- Insulates one side of a motor coil from the iron, and from the next coil.
- Datum: motor axis, tooth along +y. The slot's half runs from the shoe tip (4.39, 20.25) to the tooth root (2.75, 21.6), up the flank to (2.75, 33), and across the floor to (8.84, 33) on the slot's middle line, which lies 15° from the tooth.
- Iron: 51 mm long, with sharp stamped edges.
- At both ends a plastic saddle as wide as the tooth stands 3.5 mm high, and the wire bends over it.
- Coil: 0.9 mm enamelled wire, wound on the open tooth after the liner is in place.
- Voltage: up to 325 V between neighbouring coils. Temperature: class H, 180 °C.
- Thickness: at most 0.3 mm, since it takes room from copper.
- 240,000 a year.

A moulded wall would be thicker than 0.3 mm allows, so the liner is a folded sheet: 0.25 mm card, in a calendered aramid grade for the heat. It is cut on a steel-rule die and creased hot to an inner radius of 0.3 mm.

One strip covers the whole path. Its first leg is 3 mm long, on a shoe of 2.1 mm, so it reaches into the slot's mouth and nearly closes it. The sheet then follows the flank and the floor.

The last leg is a flap. It stays open for winding, then folds back over the coil along the slot's middle line, 0.1 mm short of it, and ends at a radius of about 21 mm. Two such flaps part neighbouring coils.

The liner is 56 mm long. The 2.5 mm beyond the iron at each end laps the saddle and keeps the wire off the stamped edge.

The part in build123d (millimetres):

```python
"""Slot liner."""

import functools
import math
from build123d import *

TEETH = 12
SHEET_T = 0.5
SHEETS = 102
STACK_L = SHEETS * SHEET_T
STATOR_HOLE = 39.5
TOOTH_W, SLOT_MOUTH, SHOE_LIP, SHOE_ROOT, SLOT_FLOOR, SLOT_CORNER = 5.5, 2, 20.7, 21.6, 33, 0.6
LINER_T, LINER_OVERHANG, LINER_FOLD, LINER_GAP = 0.25, 2.5, 0.3, 0.1  # past the iron at each end; inner radius; from the middle of the slot
LINER_LIP, LINER_FLAP_END = 3, 21.2  # its leg on the tooth's shoe, and the radius at which its flap between the phases ends
LINER_L = STACK_L + 2 * LINER_OVERHANG


def tan(degrees):
    return math.tan(math.radians(degrees))


def polar(radius, degrees):
    return radius * math.cos(math.radians(degrees)), radius * math.sin(math.radians(degrees))


def turn(point, degrees):
    """A corner (x, y) or (x, y, radius), turned about the origin."""
    cos, sin = polar(1, degrees)
    return (point[0] * cos - point[1] * sin, point[0] * sin + point[1] * cos, *point[2:])


def blend(before, corner, after, radius):
    """Start, middle and end of the arc that rounds a corner."""
    back, on = (before - corner).normalized(), (after - corner).normalized()
    half = math.acos(back.dot(on)) / 2
    reach = radius / math.tan(half)
    return corner + back * reach, corner + (back + on).normalized() * (radius / math.sin(half) - radius), corner + on * reach


def outline(corners, plane=Plane.XY):
    """The face within corners (x, y) or (x, y, radius)."""
    if sum(a[0] * b[1] - a[1] * b[0] for a, b in zip(corners, [*corners[1:], corners[0]])) < 0:
        corners = corners[::-1]
    spots = [Vector(*corner[:2]) for corner in corners]
    bends = [blend(spots[k - 1], spot, spots[(k + 1) % len(spots)], corners[k][2]) if corners[k][2:] else (spot, spot) for k, spot in enumerate(spots)]
    with BuildSketch() as flat:
        with BuildLine():
            for bend, following in zip(bends, bends[1:] + bends[:1]):
                if len(bend) == 3:
                    ThreePointArc(*bend)
                Line(bend[-1], following[0])
        make_face()
    face = flat.sketch.face()
    return plane * (face if face.normal_at().Z > 0 else -face)


HALF_PITCH = 180 / TEETH


def slot_corners():
    """The slot to the right of the upper tooth, from the bore round to the bore."""
    half = TOOTH_W / 2
    flank = [(-SLOT_MOUTH / 2, STATOR_HOLE / 2 - 1), (-SLOT_MOUTH / 2, SHOE_LIP), turn((half, SHOE_ROOT), HALF_PITCH), turn((half, SLOT_FLOOR, SLOT_CORNER), HALF_PITCH)]
    corners = [*flank, (0, SLOT_FLOOR / polar(1, HALF_PITCH)[0]), *[(-x, *rest) for x, *rest in reversed(flank)]]
    return [turn(corner, -HALF_PITCH) for corner in corners]


def liner_folds():
    """The liner's outer face: over the shoe, along the tooth and the slot's floor, and back between the phases."""
    root, lip = Vector(*slot_corners()[2]), Vector(*slot_corners()[1])
    flap = [turn((-LINER_GAP, y), -HALF_PITCH) for y in (SLOT_FLOOR / polar(1, HALF_PITCH)[0] - LINER_GAP * tan(HALF_PITCH), LINER_FLAP_END)]
    return [root + (lip - root).normalized() * LINER_LIP, root, Vector(TOOTH_W / 2, SLOT_FLOOR), *[Vector(*spot) for spot in flap]]


def liner_face(lift):
    """The corners of the liner's outer (lift 0) or inner (lift LINER_T) face."""
    folds, corners = liner_folds(), []
    inward = [(b - a).normalized().cross(Vector(0, 0, 1)) for a, b in zip(folds, folds[1:])]
    for spot, before, after in zip(folds, inward[:1] + inward, inward + inward[-1:]):
        x, y, _ = spot + (before + after) * (lift / (1 + before.dot(after)))
        corners.append((x, y) if before is after else (x, y, LINER_FOLD + LINER_T - lift))
    return corners


@functools.cache
def make_slot_liner():
    with BuildPart() as liner:
        extrude(outline(liner_face(0) + liner_face(LINER_T)[::-1]), LINER_L / 2, both=True)
    return liner.part


result = make_slot_liner()
```
